- Body and neck of a clear, disposable cell-culture flask. It lies flat in use and stands on its rear end for filling. 2,000,000 a year.
- Datum (mm): x from the middle, y from the rear end, z up from the bench.
- Floor: 12.5 cm² flat, within 5%, at most 2 above the bench. Marks to 25 mL, read upright; writing space on both shoulders.
- Lid: six-sided, underside at z 23.9, 44.4 wide, 60.1 long, shoulders 30° from y 42. Its tongue, 0.6 wide, 0.4 high plus a 0.35 weld ridge, runs 2.1 inside the sides, y 1.3 to 58.8.
- Cap: mouth centre y 76.0, z 17.3, axis rising 8°; thread 20 x 3, depth 1.2 to 7.2; 15.5 plug bead, depth 4, squeezed 0.15 a side.
- Foot drops into a rim 37.7 wide inside, y 4.3 to 56.0.
- 8 mL lying flat stays off the cap.
- Cap torque 1.4 N m.

Clear, cheap and by the million means injection-moulded polystyrene, with 1.3 mm walls. The bore needs a slide along the 8° axis, so I tilt the tray in its mould to keep that slide square to the opening. The rear wall must then lean 9° to keep 1° of draft; the sides have 5°.

A 0.5 mm bead lifts the 1.3 mm floor, putting the growth surface at 1.8 mm. From y 42.5 a 21° ramp climbs to the bore and keeps medium back. The bore is 15.2 mm at the plug bead, which gives the squeeze.

The flange carries a groove 0.8 mm wide and 0.5 mm deep for tongue and melt. A collar fills the corner between flange and neck, where steel would be trapped, and is hollowed from inside to avoid a thick lump. Two fins let the flask stand upright.

The neck is 17.5 mm outside. At its root 1.4 N m gives 1400 x 8.75 / 4330, under 3 MPa of shear.

CAD program (build123d, mm):

```python
"""Tray."""

import math
from build123d import *

def tan(degrees):
    return math.tan(math.radians(degrees))


LENGTH, WIDTH, CORNER_R = 60.1, 44.4, 6  # outline of the lid; insets count from it
KNEE_Y, SHOULDER_ANGLE, BROW = 42, 30, 0.7  # the lid is longer by the brow at the neck
TRAY_H, DRAFT = 23.9, 5
CANT, LEAST_DRAFT = 8, 1
WALL = 1.3
FLANGE_T, FLANGE_W = 1.4, 1.7
EDGE_R, BLEND_R, FLOOR_R = 0.3, 0.35, 0.5  # outside edges, inside corners, floor and neck root
FOOT_H, FOOT_W = 0.5, 0.7  # bead round the floor, which runs on as the skirt
RAMP_Y, RAMP_ANGLE, RAMP_R = 42.5, 21, 1  # leads from the growth floor up to the bore
FIN_X, FIN_T, FIN_TOE_T, FIN_Z, FIN_R = 15.5, 1.4, 0.9, 2, 2  # one each side
COLLAR_Y, COLLAR_W, COLLAR_DRAFT = 59.8, 22, 3
COLLAR_T, BAY_FLOOR, BAY_R = 1.5, 0.9, 1.5  # the collar is hollow: a bay of the room, inside the weld
EJECTOR_D, EJECTOR_DEPTH, EJECTOR_YS = 3, 0.1, (18, 36)
MARKS_ML = (2, 5, 10, 15, 20, 25)
MARK_Z, MARK_LONG, MARK_SHORT, MARK_RUN_OUT = 13.5, 12.5, 9.5, 2.5
MARK_W, MARK_DEPTH, MARK_FLOOR, MARK_SKEW = 0.5, 0.15, 0.05, 0.15  # one flank is gentle, to leave the mould
PATCH = [(3, 5), (14.5, 7), (15, 23), (2, 23)]  # along the shoulder from the knee, and up from the foot
PATCH_T = 0.15
NECK_Y, NECK_Z, NECK_D, NECK_L = 57, 14.6, 17.5, 19.2
BORE_D, BORE_DRAFT = 15.1, 0.5  # at the middle of the neck
MOUTH_LEAD, MOUTH_FLARE = 0.5, 0.25  # lead-in for lip and pipette
THREAD_D, PITCH, TURNS = 20, 3, 2
THREAD_START, THREAD_RISE = 0.5, 0.7  # the rim is plain, under the thread's root, so the cap starts freely
WELD_INSET = 2.1
GROOVE = (0.8, 0.5, 0.6)  # mouth, depth and floor of the groove that takes tongue and melt
LEAN = CANT + LEAST_DRAFT
FLANGE_Z, FLOOR_Z = TRAY_H - FLANGE_T, FOOT_H + WALL
MID_Z = (FLOOR_Z + TRAY_H) / 2
BAY_Y = COLLAR_Y - FLANGE_T * tan(LEAN) - COLLAR_T  # the bay's end, in the flange's face
THREAD_END = THREAD_START + THREAD_RISE + TURNS * PITCH  # below the rim
NECK = Plane((0, NECK_Y, NECK_Z), x_dir=(1, 0, 0), z_dir=(0, 1, tan(CANT)))
NECK_AXIS = Axis(NECK.origin, NECK.z_dir)
NECK_SPLIT = Plane(NECK.origin, x_dir=(1, 0, 0), z_dir=-NECK.y_dir)
COLLAR_FACE = Plane((0, COLLAR_Y, FLANGE_Z), x_dir=(1, 0, 0), z_dir=(0, 1, tan(LEAN)))
RAMP = Plane((0, RAMP_Y, FLOOR_Z), x_dir=(1, 0, 0), z_dir=(0, -tan(RAMP_ANGLE), 1))


def down(z):
    """The level plane at z, facing down."""
    return Plane((0, 0, z), x_dir=(-1, 0, 0), z_dir=(0, 0, -1))


def wall_inset(z):
    """How far the tray's outer face lies inside the outline at height z."""
    return FLANGE_W + (FLANGE_Z - z) * tan(DRAFT)


def rear_shift(z):
    """How much further in the rear wall lies at height z; it leans about the middle of the room."""
    return (MID_Z - z) * (tan(LEAN) - tan(DRAFT))


def bore_r(depth):
    """The bore's radius so far below the rim."""
    return BORE_D / 2 + (NECK_L / 2 - depth) * tan(BORE_DRAFT)


def outline(inset=0, rear=0, end=LENGTH - BROW):
    """The six-sided plan with round corners, from y = rear to end, less an inset all round."""
    front = WIDTH / 2 - (end - KNEE_Y) * tan(SHOULDER_ANGLE)
    side = [(WIDTH / 2, rear), (WIDTH / 2, KNEE_Y), (front, end)]
    with BuildSketch() as plan:
        Polygon(*side, *[(-x, y) for x, y in reversed(side)], align=None)
        fillet(plan.vertices(), CORNER_R)
        if inset:
            offset(amount=-inset)
    return plan.sketch


def ring(plane, inset, width, height, tip, **ends):
    """A ridge that follows the outline; inset is its middle, width its root and tip its crest."""
    taper = math.degrees(math.atan((width - tip) / 2 / height))
    with BuildPart() as ridge:
        with BuildSketch(plane):
            add(outline(inset - width / 2, **ends))
        extrude(amount=height, taper=taper)
        with BuildSketch(Plane(plane.offset(height).origin, x_dir=-plane.x_dir, z_dir=-plane.z_dir)):
            add(outline(inset + tip / 2, **ends))
        extrude(amount=height, taper=taper, mode=Mode.SUBTRACT)
    return ridge.part


def weld_ring(z, section):
    """A ring that hangs from height z along the weld, over the walls and round the collar's bay."""
    return ring(down(z), WELD_INSET, *section, rear=rear_shift(TRAY_H), end=BAY_Y + COLLAR_T / 2 + WELD_INSET)


def walls(low, high, wall=0):
    """The solid within the drafted walls' outer face, or their inner one."""
    with BuildPart() as solid:
        for z in (low, high):
            with BuildSketch(Plane.XY.offset(z)):
                add(outline(wall_inset(z) + wall, rear_shift(z)))
        loft(ruled=True)
    return solid.part


def over_floor(under=0):
    """All that lies over floor and ramp, or over a face so far under them."""
    with BuildPart() as above:
        with Locations((0, 0, FLOOR_Z - under)):
            Box(2 * WIDTH, 2 * LENGTH, TRAY_H, align=(Align.CENTER, Align.CENTER, Align.MIN))
        split(bisect_by=RAMP.offset(-under))
        fillet(above.edges().group_by(Axis.Z)[0].sort_by(Axis.Y)[-1], RAMP_R + under)
    return above.part


def room():
    """The space inside the tray: over floor and ramp, and the bay in the collar."""
    with BuildPart() as space:
        add(walls(FOOT_H, TRAY_H, WALL))
        add(over_floor(), mode=Mode.INTERSECT)
        fillet(space.edges(Select.NEW), FLOOR_R)
        with BuildPart() as bay:
            for depth in (0, TRAY_H - NECK_Z + WALL):
                with BuildSketch(down(TRAY_H - depth)):
                    with Locations((0, BAY_Y + depth * tan(CANT - LEAST_DRAFT))):
                        width = COLLAR_W - 2 * (WALL + depth * tan(COLLAR_DRAFT))
                        RectangleRounded(width, CORNER_R, BAY_R, align=(Align.CENTER, Align.MAX))
            loft(ruled=True)
            # Its floor drains into the room
            split(bisect_by=Plane(NECK_SPLIT.offset(BAY_FLOOR).origin, z_dir=(0, -tan(CANT + DRAFT), 1)))
            fillet(bay.faces().sort_by(Axis.Z)[0].edges(), FLOOR_R)
    return space.part


def underside():
    """The hollow under floor and ramp, inside foot and skirt."""
    with BuildPart() as hollow:
        for z in (0, NECK_Z / 2):
            with BuildSketch(Plane.XY.offset(z)):
                with Locations((0, -z * tan(CANT))):
                    add(outline(wall_inset(0) + FOOT_W + z * tan(LEAST_DRAFT), rear_shift(0)))
        loft(ruled=True)
        add(over_floor(WALL), mode=Mode.SUBTRACT)
        fillet(hollow.edges(Select.NEW), EDGE_R)
    return hollow.part


def collar_bar():
    """The collar's section, from the neck's middle to the flange's face, run on along the neck."""
    low, half = NECK_Z - 1, COLLAR_W / 2
    side = [(half - (FLANGE_Z - low) * tan(COLLAR_DRAFT), low), (half, FLANGE_Z), (half - FLANGE_T * tan(LEAN), TRAY_H)]
    with BuildPart() as bar:
        with BuildSketch(Plane.XZ.offset(CORNER_R - LENGTH)):
            Polygon(*side, *[(-x, z) for x, z in reversed(side)], align=None)
        extrude(amount=-2 * CORNER_R)
        split(bisect_by=NECK_SPLIT)
    return bar.part


def bore():
    """The neck's straight passage, with a lead-in at the mouth."""
    depth = NECK_L + 4
    with BuildPart() as passage:
        with BuildSketch(NECK_SPLIT):
            Polygon((0, NECK_L - depth), (bore_r(depth), NECK_L - depth), (bore_r(MOUTH_LEAD), NECK_L - MOUTH_LEAD),
                    (bore_r(0) + MOUTH_FLARE, NECK_L), (0, NECK_L), align=None)
        revolve(axis=NECK_AXIS)
    return passage.part


def flange_hollows():
    """The weld groove and the four ejector marks in the flange's face."""
    with BuildPart() as hollows:
        add(weld_ring(TRAY_H, GROOVE))
        with BuildSketch(down(TRAY_H)):
            with Locations([(x, y) for x in (-WIDTH / 2, WIDTH / 2) for y in EJECTOR_YS]):
                Circle(EJECTOR_D / 2)
        extrude(amount=EJECTOR_DEPTH, taper=LEAN)
    return hollows.part


def level(ml):
    """The y at which the upright flask holds so many millilitres."""
    inset = wall_inset(MID_Z) + WALL
    depth, corners = TRAY_H - FLOOR_Z, (2 - math.pi / 2) * (CORNER_R - inset) ** 2
    return inset + (1000 * ml / depth + corners) / (WIDTH - 2 * inset)


def wall_plane(angle):
    """The outer face of the side wall (0) or shoulder: x along it from the knee, y up from the foot."""
    knee = Vector(WIDTH / 2 - wall_inset(0), KNEE_Y - wall_inset(0) * tan(SHOULDER_ANGLE / 2))
    out = Vector(1, 0, -tan(DRAFT)).rotate(Axis.Z, angle)
    return Plane(knee, x_dir=Vector(0, 1, 0).rotate(Axis.Z, angle), z_dir=out)


side, shoulder = wall_plane(0), wall_plane(SHOULDER_ANGLE)
with BuildPart() as tray:
    # Body and flange
    add(walls(0, FLANGE_Z))
    fillet(tray.edges().group_by(Axis.Z)[0], EDGE_R)
    for up in (0, FLANGE_T):
        back = up * (tan(LEAN) - tan(LEAST_DRAFT))
        with BuildSketch(Plane.XY.offset(FLANGE_Z + up)):
            with Locations((0, -back)):
                add(outline(up * tan(LEAST_DRAFT), back, COLLAR_Y))
    loft(ruled=True)
    fillet(tray.faces().filter_by(Plane.XY).sort_by(Axis.Z)[1].inner_wires()[0].edges(), BLEND_R)

    # Collar between the flange and the neck's middle, blended into the neck
    with BuildPart() as collar:
        with BuildSketch(COLLAR_FACE):
            Rectangle(WIDTH, WIDTH)
        extrude(amount=-2 * CORNER_R)
        with BuildSketch(NECK):
            Circle(NECK_D / 2)
        extrude(amount=CORNER_R)
        fillet(collar.edges(Select.NEW), FLOOR_R)
        add(collar_bar(), mode=Mode.INTERSECT)

    # Neck, with its thread at the major diameter
    r, crest, top, end = NECK_D / 2, THREAD_D / 2, NECK_L - THREAD_START, NECK_L - THREAD_END
    with BuildSketch(NECK_SPLIT):
        Polygon((0, -3), (r, -3), (r, end - THREAD_RISE), (crest, end), (crest, top - THREAD_RISE),
                (r, top), (r, NECK_L), (0, NECK_L), align=None)
    revolve(axis=NECK_AXIS)
    fillet(tray.edges(Select.NEW).filter_by_position(Axis.Z, 0, NECK_Z - 0.2), FLOOR_R)

    # Fins on which the flask stands upright
    with BuildPart() as fin:
        for z, thickness in ((FLANGE_Z, FIN_T), (FIN_Z, FIN_TOE_T)):
            with BuildSketch(Plane.XY.offset(z)):
                with Locations((FIN_X, 0)):
                    Rectangle(thickness, wall_inset(0) + WALL, align=(Align.CENTER, Align.MIN))
        loft()
        fillet(fin.edges().group_by(Axis.Z)[0].sort_by(Axis.Y)[0], FIN_R)
        mirror(about=Plane.YZ)

    # Frosted writing patches on the shoulders
    with BuildPart():
        with BuildSketch(shoulder.offset(-PATCH_T)):
            Polygon(*PATCH, align=None)
        extrude(amount=2 * PATCH_T, taper=45)
        mirror(about=Plane.YZ)

    for hollow in (room(), underside(), bore(), flange_hollows()):
        add(hollow, mode=Mode.SUBTRACT)

    # Volume marks on both side walls, long and short in turn; they run out toward the floor
    with BuildPart(mode=Mode.SUBTRACT):
        for i, ml in enumerate(MARKS_ML):
            length = MARK_LONG if i % 2 else MARK_SHORT
            for depth, width, skew, short in ((0, MARK_W, 0, 0), (MARK_DEPTH, MARK_FLOOR, MARK_SKEW, MARK_RUN_OUT)):
                with BuildSketch(side.offset(-depth)):
                    with Locations((level(ml) - side.origin.Y - skew, MARK_Z + short / 2)):
                        Rectangle(width, length - short)
            loft()
        mirror(about=Plane.YZ)

result = tray.part
```
